The driven wheels of a small indoor toy need tyres that grip wood, tile and vinyl.

The wheel's rim is 21 mm across and 5 mm wide. Round its middle runs a ridge, 1.6 mm wide and 0.6 mm high. The axle lies 13 mm above the floor. The wheel turns in a slot of the body that is 6.4 mm wide and 27.2 mm long at axle height.

Each tyre carries up to 1.7 N and must pass 16 N·mm to the rim without creeping round it. When the toy turns on the spot, the tyre is also pushed sideways. It should go on by hand, without glue. Two are fitted to each toy, so 200,000 a year.

Grip on smooth floors and a fit without glue both ask for a soft, stretchy ring. Natural rubber gives a friction of about 0.7. It is pressed and cured in a mould, and the finished ring strips off the core.

The outside is 26 mm as moulded, as the axle height sets it, and the width matches the 5 mm rim, leaving 0.7 mm a side in the slot. Stretched on the rim, the tyre grows to about 26.4 mm. That lifts the axle by 0.2 mm, which does no harm, and leaves 0.4 mm at each end of the slot. The bore is 20.5 mm, so the tyre stretches by 2.4% at the bore, less toward the outside, and by about 2% on average. With a modulus near 2 MPa and about 12 mm² of section, the hoop pulls with 0.5 N and presses on the rim with 3.0 N in all. Friction then holds about 22 N·mm, against the 16 needed.

Stretch alone would not stop the tyre walking off sideways. A groove inside, 1.6 mm wide and 22.2 mm across, sits over the rim's ridge. The outer edges are rounded by 1 mm, so they do not catch as the wheel scrubs round.

The model, in FreeCAD:

```python
"""Tyre."""

import FreeCAD as App
import Part
from FreeCAD import Vector

WHEEL_D = 26.0
WHEEL_W = 5.0
RIM_D = 21.0
TYRE_BORE = 20.5
RIDGE = 0.6


def rim_ridge():
    return Part.makeCylinder(RIM_D / 2 + RIDGE, 1.6, Vector(0, 0, -0.8))


def make_tyre():
    tyre = Part.makeCylinder(WHEEL_D / 2, WHEEL_W, Vector(0, 0, -WHEEL_W / 2))
    tyre = tyre.makeFillet(1.0, [e for e in tyre.Edges if isinstance(e.Curve, Part.Circle)])
    bore = Part.makeCylinder(TYRE_BORE / 2, 2 * WHEEL_W, Vector(0, 0, -WHEEL_W))
    return tyre.cut(bore).cut(rim_ridge())


result = make_tyre()
Part.show(result)
```
